Where a recliner's leg rest meets the armrest, its steel tube ends in a bare flat, 34 mm wide and 1.6 mm thick, that needs covering and must be kept at its distance from the arm. An 8 mm bolt passes square through the flat, 12 mm from its end; the flat runs on for 24 mm the other way before it swells back into round tube, and the armrest's side face lies 23.2 mm outboard of the flat's middle plane. The piece turns with the leg rest against the arm and takes only light side thrust, outdoors; 200,000 a year are needed.

One moulding does both jobs: a shallow cup over the flat and a boss that reaches toward the arm. The boss ends 23 mm from the flat's middle plane, which leaves 0.2 mm for turning. It is 15 mm across at its root, round a bore of 8.2 mm that opens slightly outward for draft.

The cup has 2.2 mm walls. Inside, its round end has a radius of 21.3 mm, because the flat's corners are √(12² + 17²) = 20.8 mm from the bolt. Its rim reaches 1 mm past the flat's far face, so the tube's cut end is not left exposed. Toward the tube the recess runs out open, and the skirt stops 18 mm from the bolt, short of the swelling at 24. The 6 mm of flat between them stays bare; its sides are smooth folds of the tube, not cut edges.

Polypropylene suits the light load and, if black and UV-stabilised, the weather. With everything drafted one way, the mould simply opens and shuts.

The part in FreeCAD (millimetres):

```python
"""Cap. Covers the leg rest's flat end (along -x) and spaces it from the arm (toward +z)."""

from math import pi, radians, sqrt, tan

import FreeCAD as App
import Part
from FreeCAD import Vector

TUBE = 22
THIN_WALL = 0.8
LEG_Y, FRAME_Y = 297, 256  # from the recliner's middle to the arm's middle, and to the flat's middle plane
PLAY = 0.2
BIG_PIN = 8
BOSS_D = 15
CAP_WALL, CAP_R, CAP_SKIRT = 2.2, 23.5, 18
SKIRT_OUT = 17.8
DRAFT, LEAST_DRAFT = 1, 0.6


def flat_width(d):
    return pi * (d - THIN_WALL) / 2 + THIN_WALL


CAP_REACH = LEG_Y - SKIRT_OUT - PLAY - FRAME_Y


def cap_outline(z, inset, grow=0):
    """With inset: the recess, which runs out at the lower end."""
    r = CAP_R - inset + grow
    end = -CAP_SKIRT - 3 * inset - grow
    half = flat_width(TUBE) / 2 + PLAY + CAP_WALL - inset + grow
    x = sqrt(r**2 - half**2)
    a, b = Vector(end, -half, z), Vector(x, -half, z)
    c, d = Vector(x, half, z), Vector(end, half, z)
    return Part.Wire([
        Part.LineSegment(a, b).toShape(),
        Part.Arc(b, Vector(r, 0, z), c).toShape(),
        Part.LineSegment(c, d).toShape(),
        Part.LineSegment(d, a).toShape(),
    ])


def drafted(inset, top, height):
    """The outline at the top, widening downward by the draft."""
    bottom = cap_outline(top - height, inset, height * tan(radians(DRAFT)))
    return Part.makeLoft([bottom, cap_outline(top, inset)], True, True)


cap = drafted(0, THIN_WALL + CAP_WALL, 2 * THIN_WALL + CAP_WALL + 1)
cap = cap.cut(drafted(CAP_WALL, THIN_WALL, 4 * THIN_WALL))

boss_length = CAP_REACH - THIN_WALL - 1
boss = Part.makeCone(
    BOSS_D / 2,
    BOSS_D / 2 - boss_length * tan(radians(DRAFT)),
    boss_length,
    Vector(0, 0, THIN_WALL + 1),
)

bore_r, bore_length = (BIG_PIN + PLAY) / 2, CAP_REACH + 1
bore = Part.makeCone(bore_r, bore_r + bore_length * tan(radians(LEAST_DRAFT)), bore_length)

result = cap.fuse(boss).cut(bore)
Part.show(result)
```
